Inside a machine head, a small circuit board and a terminal strip must face an access hatch. Please design what they are mounted on, 60 a year.

It fixes to four M4 standoffs. Call the lower front one zero: the others are 42 mm behind it, 89 mm above it, and both. The board is 90 × 60 mm and sits on four M3 standoffs whose male threads are 6 mm long. Their places are 62.5 and 143.5 mm forward of zero, at heights 40.5 and 91.5 mm. The strip's two M3 screws are 58 mm forward, at heights 2 and 22 mm.

The electrician reaches in from the hatch side only and cannot hold a nut behind. Pushing a plug onto the board takes about 50 N, and the board should not give by more than 1 mm. There is vibration and a little oil mist.

All the board's fixings lie forward of the standoffs, so the piece is a cantilever, and stiffness under a plug sets its thickness. It is 6 mm 6061 plate. Taking its narrowest 66 mm height all the way, 50 N at 143.5 mm bends it by about 0.6 mm. At half the thickness it would be eight times as much.

The same 6 mm lets every M3 hole be tapped straight into the plate, so no nuts are needed behind. The board standoffs' 6 mm threads fill it exactly.

The outline is an L: full height, 109 mm, where the standoffs and strip are, and a 66 mm arm behind the board. The four mounting holes are 4.5 mm. Laser cutting makes the outline and these holes, and the six threads are drilled and tapped afterwards. Aluminium needs no paint in oil mist.

The part in FreeCAD (millimetres):

```python
"""Board carrier. x runs toward the rear and y up; the brief's zero, the lower front standoff, is at (-112, 226). The face at z = 0 turns the board and the terminals toward the hatch."""

import FreeCAD as App
import Part
from FreeCAD import Vector

BOARD_L = 90
BOARD_W = 60
BOARD_Y = -215
BOARD_Z = 292
BOARD_HOLES = [(x, y) for x in (-BOARD_L / 2 + 4.5, BOARD_L / 2 - 4.5) for y in (-BOARD_W / 2 + 4.5, BOARD_W / 2 - 4.5)]
STRIP_Y = -170
STRIP_Z = 238
STRIP_PITCH = 10
STRIP_HOLES = (-STRIP_PITCH, STRIP_PITCH)
CARRIER_T = 6
CARRIER_STUDS = [(y, z) for y in (-112, -70) for z in (226, 315)]
CARRIER = [(-184, 216), (-60, 216), (-60, 325), (-263, 325), (-263, 259), (-184, 259)]
CLEAR = {3: 3.4, 4: 4.5, 5: 5.5, 6: 6.6, 8: 9, 10: 11, 12: 13.5}

BOARD_STUDS = [(BOARD_Y + y, BOARD_Z + z) for y, z in BOARD_HOLES]
STRIP_SCREWS = [(STRIP_Y, STRIP_Z + z) for z in STRIP_HOLES]

outline = Part.makePolygon([Vector(x, y, 0) for x, y in CARRIER + CARRIER[:1]])
carrier = Part.Face(outline).extrude(Vector(0, 0, CARRIER_T))
corners = [e for e in carrier.Edges if e.BoundBox.ZLength > CARRIER_T / 2]
carrier = carrier.makeFillet(3, corners)

holes = [Part.makeCylinder(CLEAR[4] / 2, CARRIER_T, Vector(x, y, 0)) for x, y in CARRIER_STUDS]
holes += [Part.makeCylinder(3 / 2, CARRIER_T, Vector(x, y, 0)) for x, y in BOARD_STUDS + STRIP_SCREWS]  # M3
carrier = carrier.cut(holes)

result = carrier
Part.show(result)
```
